- Carries a rubber tyre on the output shaft of a small gear motor, in a robot car with two driven wheels.
- Datum: wheel axis and the tread's middle plane; z points outboard.
- Shaft: 5.4 mm diameter with two flats 3.7 mm apart, its end at z = -8.5. The gearbox's face is at z = -17.5, with a 0.4 mm ring round the shaft.
- Two fixed screw heads, 22 mm from the axis, reach out to z = -12.1.
- Tyre: two beads of 49.8 mm bore, from 7.5 to 11.5 mm either side of the middle. Between them it is hollow, out to a radius of 29 to 30 mm.
- Load: 21 N on the wheel and 0.09 N m of torque.
- The wheel goes on and comes off by hand.
- Moulds with two halves are preferred.
- Indoors; 2,000 a year.

A wheel with a shaped socket, at 2,000 a year, suits injection-moulded ABS. The mould parts on the crest of a raised band, the rim's widest ring at 26.6 mm radius, so it needs no slide. The same band, 15 mm wide, keeps the tyre's beads apart.

The bead seats are 51 mm across, so the beads stretch 0.6 mm on the radius and grip. The barrel stops at z = -11.3, 0.8 mm short of the screw heads' plane.

Only the slim hub goes further in. Its 8 mm socket bottoms on the shaft and leaves 0.6 mm to the gearbox's ring. The flats carry the torque. Six small ribs guide the shaft with 0.02 mm of clearance and are crushed by 0.1 mm over the last 2 mm only, to keep the push within a hand's strength; this is to be tested.

Five spokes, 2 mm thick with a rib behind each, join hub and barrel.

The model, in CadQuery:

```python
"""Rim. The axis is z; the spokes lie outboard, at +z."""

import math
import cadquery as cq

SIDES = (-1, 1)
GRID = 2.54  # row()'s default pitch; the rim always gives its own
BEAD_GAP = 15
RIM_W, SEAT_R, BAND_R, BARREL_R = 22.6, 25.5, 26.6, 24.2  # the raised band keeps the beads apart
SEAT_DRAFT = 0.05
SPOKES, SPOKE_ROOT, SPOKE_TIP, SPOKE_Z, SPOKE_T = 5, 10.5, 5.5, 8.3, 2
STAR_R, WINDOW_R, CAP_R, CAP_DEPTH = 10.5, 22, 6.5, 3
HUB_R, HUB_END, SOCKET_DEPTH, SOCKET_PLAY = 4.4, 16.5, 8, 0.1
CRUSH_R, CRUSH_PITCH, CRUSH_GRIP, CRUSH_L = 0.4, 2.2, 0.2, 2  # ribs guide the shaft, which crushes their inner ends only: 40 to 80 N by hand
SHAFT_D = 5.4
SHAFT_FLAT = 3.7


def corners(across, along):
    return [(a * across / 2, b * along / 2) for a in SIDES for b in SIDES]


def row(count, pitch=GRID):
    """Even places about zero."""
    return [(k - (count - 1) / 2) * pitch for k in range(count)]


def shaft_section(more=0):
    """The TT gear motor's shaft, with its two flats."""
    r, x = (SHAFT_D + more) / 2, (SHAFT_FLAT + more) / 2
    y = math.sqrt(r**2 - x**2)
    return (
        cq.Workplane("XY")
        .moveTo(x, -y)
        .lineTo(x, y)
        .threePointArc((0, r), (-x, y))
        .lineTo(-x, -y)
        .threePointArc((0, -r), (x, -y))
        .close()
    )


def turned(points, corner, radius):
    """A profile in x and z, with one corner rounded, revolved about z."""
    profile = (
        cq.Sketch()
        .polygon([*points, points[0]])
        .vertices(cq.selectors.NearestToPointSelector((*corner, 0)))
        .fillet(radius)
        .reset()
    )
    return cq.Workplane("XZ").placeSketch(profile).revolve(360, (0, 0, 0), (0, 1, 0))


half, band, face = RIM_W / 2, BEAD_GAP / 2, SPOKE_Z + SPOKE_T
cap, crush, guide = face - CAP_DEPTH, 2 * CRUSH_R - CRUSH_GRIP, CRUSH_R - CRUSH_GRIP / 2 - 0.02

# with the bead seats and the outer lip
barrel = turned(
    [
        (BARREL_R + 0.3, -half), (SEAT_R - SEAT_DRAFT, -half), (SEAT_R, -band), (BAND_R - 0.6, -band),
        (BAND_R - 0.2, 0.8 - band), (BAND_R, 0), (BAND_R - 0.2, band - 0.8), (BAND_R - 0.6, band),
        (SEAT_R, band), (SEAT_R - SEAT_DRAFT, half), (BARREL_R - 0.6, half), (WINDOW_R + 0.6, face),
        (WINDOW_R, face), (WINDOW_R, SPOKE_Z), (BARREL_R - 0.3, SPOKE_Z), (BARREL_R, 0.6 - half),
    ],
    (BARREL_R - 0.3, SPOKE_Z),
    0.8,
)

star = cq.Workplane("XY", origin=(0, 0, SPOKE_Z)).circle(STAR_R).extrude(SPOKE_T)
spoke = (
    cq.Workplane("XY", origin=(0, 0, SPOKE_Z))
    .polyline([(CAP_R, -SPOKE_ROOT / 2), (WINDOW_R + 0.3, -SPOKE_TIP / 2), (WINDOW_R + 0.3, SPOKE_TIP / 2), (CAP_R, SPOKE_ROOT / 2)])
    .close()
    .extrude(SPOKE_T)
)
for k in range(SPOKES):
    star = star.union(spoke.rotate((0, 0, 0), (0, 0, 1), k * 360 / SPOKES))
star = star.edges("|Z").filter(lambda e: math.hypot(e.Center().x, e.Center().y) < STAR_R + 0.1).fillet(2)

# under the sunken centre
hub = turned(
    [
        (0, -HUB_END), (HUB_R - 0.2, -HUB_END), (HUB_R + 0.1, cap - SPOKE_T),
        (CAP_R + 0.6, cap - SPOKE_T), (CAP_R + 1.6, SPOKE_Z), (0, SPOKE_Z),
    ],
    (HUB_R + 0.1, cap - SPOKE_T),
    1,
)

rim = barrel.union(star).union(hub)
rim = rim.cut(cq.Solid.makeCone(CAP_R - 1.2, CAP_R, CAP_DEPTH, cq.Vector(0, 0, cap)))

# a rib behind each spoke
rib = (
    cq.Workplane("XY")
    .box(BARREL_R + 0.8 - CAP_R, 1.3, 2.5, centered=(False, True, False))
    .translate((CAP_R - 0.5, 0, SPOKE_Z - 2.5))
)
for k in range(SPOKES):
    rim = rim.union(rib.rotate((0, 0, 0), (0, 0, 1), k * 360 / SPOKES))

# dimples
dimple = cq.Solid.makeCone(0.6, 1, 0.4)
rim = rim.cut(
    cq.Workplane("XY", origin=(0, 0, face - 0.4))
    .polarArray(15.5, 0, 360, SPOKES)
    .eachpoint(lambda loc: dimple.moved(loc), True)
)

# socket for the TT shaft, 5.4 with flats 3.7 apart
socket_draft = SOCKET_DEPTH * math.tan(math.radians(0.5))
socket = cq.Solid.makeLoft(
    [
        shaft_section(SOCKET_PLAY + 2 * socket_draft).translate((0, 0, -HUB_END)).val(),
        shaft_section(SOCKET_PLAY).translate((0, 0, SOCKET_DEPTH - HUB_END)).val(),
    ],
    True,
)
rim = rim.cut(socket)

crush_rib = (
    cq.Workplane("XZ")
    .polyline([
        (0, 0), (guide, 0), (guide, SOCKET_DEPTH - CRUSH_L - 0.5), (CRUSH_R, SOCKET_DEPTH - CRUSH_L),
        (CRUSH_R, SOCKET_DEPTH), (0, SOCKET_DEPTH),
    ])
    .close()
    .revolve(360, (0, 0, 0), (0, 1, 0))
    .val()
)
rim = rim.union(
    cq.Workplane("XY", origin=(0, 0, -HUB_END))
    .pushPoints(corners(SHAFT_FLAT + crush, CRUSH_PITCH) + [(0, y) for y in row(2, SHAFT_D + crush)])
    .eachpoint(lambda loc: crush_rib.moved(loc), True)
)

rim = rim.cut(cq.Solid.makeCone(SHAFT_D / 2 + 0.4, SHAFT_FLAT / 2 - 0.3, 1, cq.Vector(0, 0, -HUB_END)))  # lead-in
rim = rim.cut(
    cq.Solid.makeCone(1.7, 1.5, HUB_END - SOCKET_DEPTH + cap - SPOKE_T, cq.Vector(0, 0, SOCKET_DEPTH - HUB_END))
)  # cores the hub out

result = rim
```
